A toy's battery must stay behind a door that needs a tool, and the door's screw may not get lost. Design that door; 60,000 a year.

Datum: hinge axis at the craft's centre line, in mm.

- The bay's opening runs from 1.5 to 41.9 forward and is 20.8 wide. The belly's face is 0.7 above the axis.
- Hinge: the shell has knuckles at 10 to 13 on each side, 1.4 in radius. The shell's flanks lie at ±14.6. A 0.95 pin, 32 long, runs through, with a 1.06 knurl (-0.01/+0.04) on its first 1.2. It must grip the door and turn in the shell.
- Screw: M2 x 8, 44.8 forward. Its first 5 mm under the head is a 1.4 neck.

A foam pad pushes the 8 g battery onto the door with about 1 N, more in a 1 m fall. The door should swing fully back for loading.

In flight the door carries only about 1 N, but it is opened for every charge and must take falls, so I make it a 1.2 mm plate of injection moulded polypropylene, which bends before it breaks. At 21.6 mm wide it overlaps the opening by 0.4 mm on each side.

At the hinge end the plate widens to two ears, 1.2 mm thick, with inner faces at ±14.8 mm, just outside the shell's flanks. Their outer faces are 32 mm apart, the pin's length. The ear holes are 1.0 mm, held to ±0.03 mm. The knurl is at least 0.02 mm tight in one ear, while the plain end slides through the other. Two side slides form the holes.

At the front a rounded lug takes the screw. Its hole is 1.7 mm, smaller than the M2 thread and larger than the 1.4 mm neck. The screw forces its way through once, then turns freely and cannot drop out.

CAD program (CadQuery, mm):

```python
"""Battery door, closed, in the craft's coordinates: forward is -y, up is +z, and the hinge axis lies at y = 19.5, z = 10.6."""

import cadquery as cq

BELLY = 11.3
DOOR_X, DOOR_Y, DOOR_T = 10.8, (-23, 17.7), 1.2
EAR_X, EAR_T, EAR_Y, EAR_TOP = 14.8, 1.2, 14.8, 13
HINGE_Y = 19.5
HINGE_Z = 10.6
KNUCKLE_R = 1.4
PIN_HOLE = 1
LOCK_Y = -25.3
LOCK_LUG = 3
LOCK_HOLE = 1.7


def rounded(body, corners):
    """The body with the edges whose midpoints are given rounded, from (midpoint, radius) pairs."""
    for middle, r in corners:
        body = body.edges(cq.selectors.NearestToPointSelector(middle)).fillet(r)
    return body


half = [(LOCK_LUG, LOCK_Y - LOCK_LUG, 2), (2 * LOCK_LUG, DOOR_Y[0], 1), (DOOR_X, DOOR_Y[0], 1.5), (DOOR_X, EAR_Y, 1),
        (EAR_X + EAR_T, EAR_Y, 0), (EAR_X + EAR_T, DOOR_Y[1], 0)]
outline = half + [(-x, y, r) for x, y, r in reversed(half)]
door = (
    cq.Workplane("XY", origin=(0, 0, BELLY - DOOR_T))
    .polyline([(x, y) for x, y, _ in outline])
    .close()
    .extrude(DOOR_T)
)
door = rounded(door, [((x, y, BELLY - DOOR_T / 2), r) for x, y, r in outline if r])

low = HINGE_Z - KNUCKLE_R
ear_outline = [(EAR_Y, BELLY - DOOR_T, 0), (EAR_Y + 0.4, low, 0.4), (HINGE_Y + KNUCKLE_R, low, 0.6),
               (HINGE_Y + KNUCKLE_R, EAR_TOP, 0.6), (EAR_Y + 2.5, EAR_TOP - 0.6, 1), (EAR_Y, BELLY, 0)]
for x in (EAR_X, -EAR_X - EAR_T):
    ear = (
        cq.Workplane("YZ", origin=(x, 0, 0))
        .polyline([(y, z) for y, z, _ in ear_outline])
        .close()
        .extrude(EAR_T)
    )
    door = door.union(rounded(ear, [((x + EAR_T / 2, y, z), r) for y, z, r in ear_outline if r]))

hinge_pin = (
    cq.Workplane("YZ", origin=(0, HINGE_Y, HINGE_Z))
    .circle(PIN_HOLE / 2)
    .extrude(EAR_X + 2 * EAR_T, both=True)
)
lock_hole = (
    cq.Workplane("XY", origin=(0, LOCK_Y, BELLY))
    .circle(LOCK_HOLE / 2)
    .extrude(2 * DOOR_T, both=True)
)

result = door.cut(hinge_pin).cut(lock_hole)
```
